In a polishing head a vertical shaft hangs in two ball bearings, 8 x 16 x 5 mm. Both are pushed from below into one 16 mm bore, which has a shoulder only at its upper end. Design the part between them: it sets their distance and keeps the whole stack from dropping out.

- Gap between the bearings: 15 mm.
- Outer rings: 11 to 16 mm diameter. The inner rings and the 8 mm shaft turn.
- An M3 set screw comes through the bore's wall halfway along the gap.

The shaft and what hangs on it weigh about 0.85 kg, so 8 N pulls down in normal use; a knock on the tool can push up with 20 N. It must come out again when the bearings are changed. Each machine has one; we make 200 machines a year.

The bore has no lower shoulder, so this ring has to act as one, held by the set screw. It is turned from stainless 303, 15 mm long and 15.94 mm outside, so it slides in by hand.

The 12 mm bore stays clear of the shaft and of the inner rings; the end faces press on the outer rings only. An upward knock of 20 N goes straight through the ring to the bore's upper shoulder.

The 8 N of hanging weight rests on the set screw. A groove 3.4 mm wide and 0.8 mm deep runs round the middle to receive it, so the ring can go in at any angle. The burr that the screw raises stays below the outside diameter, and the ring still comes out when the bearings are changed. The wall under the groove is about 1.2 mm.

The part in CadQuery (millimetres):

```python
"""Grain spacer."""

import cadquery as cq


def both(half, middle=0):
    return middle - half, middle + half


B688 = (8, 16, 5)
SLIDE_Z = (143, 219.5)
GRAIN_SEAT = 168
GRAIN_SPACER_SCREW = 155.5
GRAIN_SPACER_BORE = 12


def turned(*corners):
    """Revolves a half section (radius, z) about Z."""
    return cq.Workplane("XZ").polyline(corners).close().revolve(360, (0, 0, 0), (0, 1, 0))


r, length = B688[1] / 2 - 0.03, GRAIN_SEAT - SLIDE_Z[0] - 2 * B688[2]
a, b = both(1.7, GRAIN_SPACER_SCREW - SLIDE_Z[0] - B688[2])

result = turned((GRAIN_SPACER_BORE / 2, 0), (r - 0.3, 0), (r, 0.3), (r, a), (r - 0.8, a), (r - 0.8, b), (r, b), (r, length - 0.3), (r - 0.3, length),
                (GRAIN_SPACER_BORE / 2, length))
```
